- Guides a flat valve in a male hydraulic coupler, carries its spring, stops it at full opening and lets the oil through.
- Datum: floor of the slider's socket; heights run outward.
- Socket: bore 28, root radius 1.2 at the floor, a 22 opening in the floor.
- The coupler's nose clamps the guide at height 4; the nose's opening there is also 22.
- Valve's hollow shank: bore 7, outside 10. Shut, its rim is at 25 and the bottom of its bore at 48. It moves 17.5 towards the floor and must stop there.
- Spring: 13.2 outside, 10.6 inside, standing at height 4 with 31 to 58 N.
- Up to 100 l/min of hydraulic oil.
- Yearly need: 4,000.

One turned C45 piece does all four jobs: a clamped disc with a pin standing on it.

The pin is 6.8 across in the valve's 7 bore. Its tip is at 30.5, exactly where the bottom of the bore arrives after 17.5 of travel, so the pin is also the stop. With the valve shut, 5.5 mm of pin is still in the bore, and the 5 mm behind the tip's chamfer guides it.

A 3 mm hole runs through the pin. Without it, oil caught in the hollow shank could leave only through the 0.1 mm clearance, and the valve would open sluggishly.

Six 5 mm holes on a 17 circle pass the flow: 118 mm², or 14 m/s at 100 l/min. Their outer edges line up with the 22 openings on both sides, and 3.5 mm of metal remains between neighbours. The spring stands on the disc round the pin and overlaps the holes' inner edges by 0.6 mm.

A 1.2 chamfer on the disc's back edge clears the socket's root radius.

The part in OpenSCAD (millimetres):

```openscad
// Valve guide. z = 0 is the disc's mid-plane, 2 mm outward of the socket's floor, the brief's datum; z runs outward.

$fn = 96;

PLAY = 0.08;
BREAK = 0.3;
INSERTION = 17.5;
SEAT_D = 28;
DISC_FRONT = 2;
DISC_BACK = -2;
ROOT_R = 1.2;  // root radius of the slider's socket; the disc's back chamfer has the same size and clears it
FLOW_D = 5;
FLOW_CIRCLE = 17;
FLOW_HOLES = 6;
CUP_FLOOR = 46;
PIN_D = 7;
PIN_BORE = 3;

eps = 0.01;

module hole_circle(circle, count) {
    for (i = [0 : count - 1])
        rotate([0, 0, (i + 0.5) * 360 / count])
            translate([circle / 2, 0, 0])
                children();
}

module flow_holes(d, circle, count) {
    hole_circle(circle, count)
        translate([0, 0, DISC_BACK - eps])
            cylinder(d = d, h = DISC_FRONT - DISC_BACK + 2 * eps);
}

pin = PIN_D - 0.2;
tip = CUP_FLOOR - INSERTION;
pin_chamfer = 0.5;
disc_r = (SEAT_D - PLAY) / 2;

difference() {
    rotate_extrude()
        polygon([
            [PIN_BORE / 2, DISC_BACK],
            [disc_r - ROOT_R, DISC_BACK],
            [disc_r, DISC_BACK + ROOT_R],
            [disc_r, DISC_FRONT - BREAK],
            [disc_r - BREAK, DISC_FRONT],
            [pin / 2, DISC_FRONT],
            [pin / 2, tip - pin_chamfer],
            [pin / 2 - pin_chamfer, tip],
            [PIN_BORE / 2, tip]
        ]);
    flow_holes(FLOW_D, FLOW_CIRCLE, FLOW_HOLES);
}
```
